At the back of a robot's base a closure has to carry the power and the signal connector and keep out dust and splashes (IP54), 800 times a year. From the middle of the opening, which is 428 mm wide and 120 mm high, the base has M6 threads at (±232, ±76), (±78, ±76) and (±232, 0), with a flat gasket between. Each connector housing has a flange of 140 x 43 mm and 5 mm thick, needs an opening of 112 x 36 mm and four M4 screws at 130 x 32 mm, and sits 95 mm to either side of the middle; the cables that plug in need tying points at both ends, and the shop's deburring tumbler takes 400 mm at most.

Plugging and unplugging heavy connectors pushes on this plate, and the M4 screws need thread in it. At 4 mm thick it gives them one diameter of thread, so no nuts have to be held inside the base. Mild steel S235 takes both thread and paint.

The plate is 486 x 174 mm, which puts the outer screws 11 mm from its edges. Ten screws press the gasket round the opening. The two connectors stand side by side with 50 mm between their flanges.

Two ears at each end, 16 mm long with a 6.6 mm hole, take cable ties. They are part of the outline and cost no extra piece.

Outline, openings and clearance holes are laser-cut, and the M4 holes are drilled and tapped in a jig. With its ears the plate is 518 mm long and does not fit the tumbler, so its edges are broken on the mill from both sides.

The part in CadQuery (millimetres):

```python
"""Connector plate."""

import cadquery as cq

PLATE = 4
CLEAR = {3: 3.4, 4: 4.5, 5: 5.5, 6: 6.6, 8: 9, 10: 11, 12: 13.5, 16: 17.5}
CONNECTOR_AT = (95, 112)  # each side of the middle, and how high
CONNECTOR_CUT, CONNECTOR_SCREWS = (112, 36), (130, 32)  # size 24B bulkhead housings

PLATE_SCREWS = [(y, z) for y in (-232, -78, 78, 232) for z in (36, 188)] + [(y, CONNECTOR_AT[1]) for y in (-232, 232)]
REAR_SPOTS = [(y, z - CONNECTOR_AT[1]) for y, z in PLATE_SCREWS]
REAR_PLATE = (486, 174)
PLATE_CORNER = 8
PLATE_EAR, PLATE_EARS_AT = (16, 24), (-24, 48)  # on both ends of the connector plate, for cable ties: how far each stands out, and how high it is
EAR_SPOTS = [(s * (REAR_PLATE[0] + PLATE_EAR[0]) / 2, y) for s in (1, -1) for y in PLATE_EARS_AT]
CONNECTOR_SPOTS = [(s * CONNECTOR_AT[0] + u * CONNECTOR_SCREWS[0] / 2, v * CONNECTOR_SCREWS[1] / 2) for s in (1, -1) for u in (1, -1) for v in (1, -1)]
CONNECTOR_THREAD = 4  # connectors' screws

ears = (
    cq.Workplane("XY")
    .pushPoints([(0, y) for y in PLATE_EARS_AT])
    .rect(REAR_PLATE[0] + 2 * PLATE_EAR[0], PLATE_EAR[1])
    .extrude(PLATE)
    .edges("|Z")
    .fillet(PLATE_CORNER)
)

connector_cuts = (
    cq.Workplane("XY")
    .pushPoints([(-CONNECTOR_AT[0], 0), (CONNECTOR_AT[0], 0)])
    .rect(*CONNECTOR_CUT)
    .extrude(PLATE)
    .edges("|Z")
    .fillet(2)
)

plate = (
    cq.Workplane("XY")
    .rect(*REAR_PLATE)
    .extrude(PLATE)
    .edges("|Z")
    .fillet(PLATE_CORNER)
    .union(ears)
    .cut(connector_cuts)
    .faces(">Z")
    .workplane(origin=(0, 0, PLATE))
    .pushPoints(EAR_SPOTS + REAR_SPOTS)
    .hole(CLEAR[6])
    .faces(">Z")
    .workplane(origin=(0, 0, PLATE))
    .pushPoints(CONNECTOR_SPOTS)
    .hole(CONNECTOR_THREAD)
)

result = plate
```
